A satellite receiver sits on the front roof of a quadcopter's body, just ahead of the battery. It needs a rain cover that also shields the battery's front above the roof. Datum: midpoint between the rotors, on the ground, y rearward, mm.
- Roof: z 70, from y -81 to -57.3. It is 69 wide behind y -70 and narrows ahead of that to 39 at the front edge.
- Fixing: M2 screws from below at (±22, -65).
- Two lugs on the roof, 1.5 high, have their outer faces at x ±33.15, near y -62.5.
- Receiver: 18 x 18 at (0, -69), top at z 76.2. It must see the sky by radio.
- Battery: front face at y -56.5, 67 wide, top at z 95.
- A tab is bonded on each flank from y -70.2 to -57.3. Its seat is a ledge at z 81, rising 1 mm forward, under a face that leans from x ±32.6 at z 81 to ±31.4 at z 93.3.
- 1,500 a year, used outdoors.

Metal would blind the receiver, so the hood is moulded in PC-ABS, with 1.3 mm walls and an open underside.

Its top is at about z 93, so it shields the battery's front from the roof to 2 mm below the top, and its rear wall stops 1.1 mm short of it. The front rises in two slopes, about 27° and then 43°, and clears the receiver. The front lip stands almost 4 mm ahead of the roof's edge, so drips fall clear of the joint.

The side walls drop over the two lugs with 0.15 mm of play, which centres the hood before the screws go in. Two bosses have 3 mm bores for M2 inserts and are cored above them, which limits sink marks on the slope outside. No screw hole shows from above.

Each flank is cut back to the leaning face and ledge, so a tab has two surfaces to bond on. Twelve low ribs at 3 mm pitch run up the steeper slope.

The part in build123d (millimetres):

```python
"""Hood."""

import functools
from build123d import *

UP = (Align.CENTER, Align.CENTER, Align.MIN)
SIDES = (-1, 1)
DRAFT = 1
WALL = 1.3
M2_INSERT = (3, 3)


def pair(x, y):
    return [(-x, y), (x, y)]


BODY_HALF = 35
CHEEK_Y = -70
BROW_Z, BROW_Y = 70, -57.3
LIP_Y, LIP_HALF, LIP_Z, CREASE_Z, HOOD_Z, CROWN_Y = -84.7, 28.5, 76, 83.5, 93.3, -58.8
HOOD_HALF, HOOD_R = 34.6, 2
HOOD_RIBS, HOOD_RIB_PITCH, HOOD_RIB_L = 12, 3, 11.2
HOOD_SCREWS = pair(22, -65)
LEDGE_Z, FACET_LOW, FACET_HIGH = 81, 32.6, 31.4


def both_sides(half):
    """A closed outline from the corners of its +x half."""
    return half + [(-x, y) for x, y in reversed(half)]


def across(y):
    """The plane at y, with its own x and y along x and z; it faces the nose."""
    return Plane.XZ.offset(-y)


def facet_x(y, z):
    """The slanted side of the hood on which a tab lies."""
    return FACET_LOW + (FACET_HIGH - FACET_LOW) * (z - LEDGE_Z) / (HOOD_Z - LEDGE_Z) + 0.03 * (BROW_Y - y)


def ledge_z(y):
    return LEDGE_Z + 0.08 * (BROW_Y - y)


@functools.cache
def hood_body(inset=0.0):
    with BuildPart() as body:
        with BuildSketch(Plane.XY.offset(BROW_Z)):
            Polygon(*both_sides([(LIP_HALF, LIP_Y), (HOOD_HALF, CHEEK_Y), (HOOD_HALF, BROW_Y - 0.3)]), align=None)
            if inset:
                offset(amount=-inset, kind=Kind.INTERSECTION)
        extrude(amount=HOOD_Z - BROW_Z, taper=DRAFT)
        with BuildSketch(Plane.YZ):
            rise = (CREASE_Z - LIP_Z) / (CHEEK_Y - LIP_Y)
            Polygon((LIP_Y - 6, LIP_Z - 6 * rise), (LIP_Y - 6, 40), (0, 40), (0, HOOD_Z - 0.1), (CROWN_Y - 0.8, HOOD_Z - 0.1), (CHEEK_Y, CREASE_Z), align=None)
            if inset:
                offset(amount=-inset, kind=Kind.INTERSECTION)
        extrude(amount=BODY_HALF + 1, both=True, mode=Mode.INTERSECT)
        if not inset:
            fillet([e for e in body.edges() if e.center().Y < CHEEK_Y - 3 and e.center().Z > BROW_Z + 1], HOOD_R)
            fillet(body.edges().group_by(Axis.Z)[-1].sort_by(Axis.Y)[0], HOOD_R)
        for side in SIDES:
            for y in (BROW_Y + 1, CHEEK_Y - 1):
                low, high = ledge_z(y) - inset, HOOD_Z + 1
                with BuildSketch(across(y)):
                    Polygon((side * (facet_x(y, low) - inset), low), (side * 40, low), (side * 40, high), (side * (facet_x(y, high) - inset), high), align=None)
            loft(mode=Mode.SUBTRACT)
    return body.part


@functools.cache
def make_hood():
    slope = Vector(0, CROWN_Y - 0.8 - CHEEK_Y, HOOD_Z - 0.1 - CREASE_Z)
    with BuildPart() as cores:
        with Locations([(x, y, BROW_Z) for x, y in HOOD_SCREWS]):
            Cone(1.4, 1.2, HOOD_Z - BROW_Z, align=UP)
        add(hood_body(WALL), mode=Mode.INTERSECT)
    with BuildPart() as bosses:
        with Locations([(x, y, BROW_Z) for x, y in HOOD_SCREWS]):
            Cone(2.6, 2.85, HOOD_Z - BROW_Z, align=UP)
        add(hood_body(WALL / 2), mode=Mode.INTERSECT)
        with Locations([(x, y, BROW_Z) for x, y in HOOD_SCREWS]):
            Cylinder(M2_INSERT[0] / 2, M2_INSERT[1], align=UP, mode=Mode.SUBTRACT)
        add(cores.part, mode=Mode.SUBTRACT)
    with BuildPart() as hood:
        add(hood_body())
        add(hood_body(WALL), mode=Mode.SUBTRACT)
        add(bosses.part)
        with BuildSketch(Plane(Vector(0, CHEEK_Y, CREASE_Z) + slope, x_dir=(1, 0, 0), z_dir=Vector(1, 0, 0).cross(slope))) as ribs:
            with Locations((0, 0.2 - HOOD_RIB_L / 2)):
                with GridLocations(HOOD_RIB_PITCH, 0, HOOD_RIBS, 1):
                    SlotOverall(HOOD_RIB_L, 2.2, rotation=90)
        extrude(amount=0.65, taper=44)
        extrude(ribs.sketch, amount=-WALL / 2)  # their upper ends stand out of the rounded crown
    return hood.part


result = make_hood()
```
